This is the lower half of the case of a 6 g camera that an owner can unclip from beneath a toy quadcopter, 100,000 a year. Take the middle of the seam with the upper half, which is 30 × 21 mm there, as origin: two spring clips, each 6 mm wide and 3 mm ahead of the middle, come down on either side with inner faces 11.6 mm out, and their barbs reach in to 10.7 mm and catch upward 2.42 mm below the seam. The camera's 0.8 mm board lies centred on the seam, with holes 3 mm ahead and 6.6 mm to either side for 1.4 × 6 mm screws driven from below into the upper half (heads 2.7 mm across), a 5.6 mm lens barrel leaves at the front on the seam, parts under the board reach 1.9 mm below the seam, its lens holder 3.3 mm, and the ground is 22.3 mm below.

The half must carry the camera on two clips, so its sides get ledges, about 1 mm proud, with their undersides 2.4 mm below the seam. The barbs overlap them by about 0.77 mm. A 1.1 mm cheek on either side of each clip leaves a gap of 6.45 mm and keeps the case from sliding fore and aft.

It is moulded in ABS with 1.1 mm walls. The ledges face away from the seam, so the cavity forms them in a straight pull. At 5.4 mm deep, the case keeps 16.9 mm off the ground.

Two pillars rise to 0.4 mm below the seam and carry the board. Each holds a 3 mm well from below, in which the screw's head sinks; 2 mm of plastic lies under the head. The wells have 1° of draft, since pins in the cavity form them. Each pillar is 4.8 mm across. Fully round, it would stand only 0.3 to 0.4 mm from the side wall, and the core would need a sliver of steel that thin and about 3.5 mm deep, which is apt to bend or break. So each pillar has a flat toward the wall, 2 mm from the screw's axis and with 1° of draft: that leaves 0.7 to 0.8 mm of steel, and 0.5 mm of plastic beside the well.

The front edge has half of the lens hole, 5.9 mm across, so the barrel is laid in before closing.

The part in CadQuery (millimetres):

```python
"""Camera bottom."""

import math
import cadquery as cq

WALL = 0.9
DRAFT = 1
PLAY = 0.15  # a side, between mouldings
SCREW_GRIP = 2
CLEAR_D = 1.6
WELL_D = 3
CAMERA = (30, 21)
CAMERA_HALF = 5.4
CAMERA_WALL = 1.1
CAMERA_CORNER = 2.6
CAMERA_ROUND = 2.2
CAMERA_BOARD = (20, 18, 0.8)
CAMERA_SCREW = (3, 6.6)
PILLAR_FLAT = 2  # from the screw's axis
BARREL_D = 5.6
HOOK_X = 3
HOOK_W = 6
LEDGE_OUT, LEDGE_H, CHEEK = 1, 2.4, 1.1


def tan(degrees):
    return math.tan(math.radians(degrees))


def posts(points, d, tip, root):
    """Drafted bosses or core pins at the points: d across at the height tip, growing down toward root."""
    height = tip - root
    return (
        cq.Workplane("XY", origin=(0, 0, root))
        .pushPoints(points)
        .circle(d / 2 + height * tan(DRAFT))
        .extrude(height, taper=DRAFT)
    )


def drafted(length, width, tip, root):
    """A drafted block: length by width at the height tip, growing toward root."""
    grow = 2 * abs(root - tip) * tan(DRAFT)
    return (
        cq.Workplane("XY", origin=(0, 0, tip))
        .rect(length, width)
        .workplane(offset=root - tip)
        .rect(length + grow, width + grow)
        .loft(ruled=True)
    )


def camera_cup(wall):
    """Half the camera's case, upward from its seam, or with wall the room inside it."""
    outline = (
        cq.Sketch()
        .rect(CAMERA[0] - 2 * wall, CAMERA[1] - 2 * wall)
        .vertices()
        .fillet(CAMERA_CORNER - wall)
    )
    return (
        cq.Workplane("XY")
        .placeSketch(outline)
        .extrude(CAMERA_HALF - wall, taper=DRAFT)
        .faces(">Z")
        .edges()
        .fillet(CAMERA_ROUND - wall)
    )


CAMERA_SCREWS = [CAMERA_SCREW, (CAMERA_SCREW[0], -CAMERA_SCREW[1])]

outside = camera_cup(0).mirror("XY")
room = camera_cup(CAMERA_WALL).mirror("XY")
seat = -CAMERA_BOARD[2] / 2

# each has a flat toward the side wall, so that the core keeps enough steel between them
pillars = posts(CAMERA_SCREWS, WELL_D + 2 * WALL, seat, WALL / 2 - CAMERA_HALF).intersect(
    drafted(CAMERA[0], 2 * (CAMERA_SCREW[1] + PILLAR_FLAT), seat, -CAMERA_HALF)
)

# ledges for the clips' barbs, with a cheek on either side
ledges = (
    drafted(HOOK_W + 3 * PLAY + 2 * CHEEK, CAMERA[1] + 2 * LEDGE_OUT - 0.1, -LEDGE_H - 1, 0)
    .translate((HOOK_X, 0, 0))
    .cut(
        cq.Workplane("XY", origin=(HOOK_X, 0, -CAMERA_HALF))
        .rect(HOOK_W + 3 * PLAY, 2 * CAMERA[1])
        .extrude(CAMERA_HALF - LEDGE_H)
    )
)

wells = posts(CAMERA_SCREWS, WELL_D, seat - SCREW_GRIP, -CAMERA_HALF)
screw_holes = (
    cq.Workplane("XY", origin=(0, 0, -CAMERA_HALF))
    .pushPoints(CAMERA_SCREWS)
    .circle(CLEAR_D / 2)
    .extrude(CAMERA_HALF)
)
barrel = (
    cq.Workplane("YZ", origin=(CAMERA[0] / 2, 0, 0))
    .circle(BARREL_D / 2 + PLAY)
    .extrude(2, both=True)
)

case = (
    ledges.union(outside)
    .cut(room)
    .union(pillars)
    .cut(wells)
    .cut(screw_holes)
    .cut(barrel)
)

result = case
```
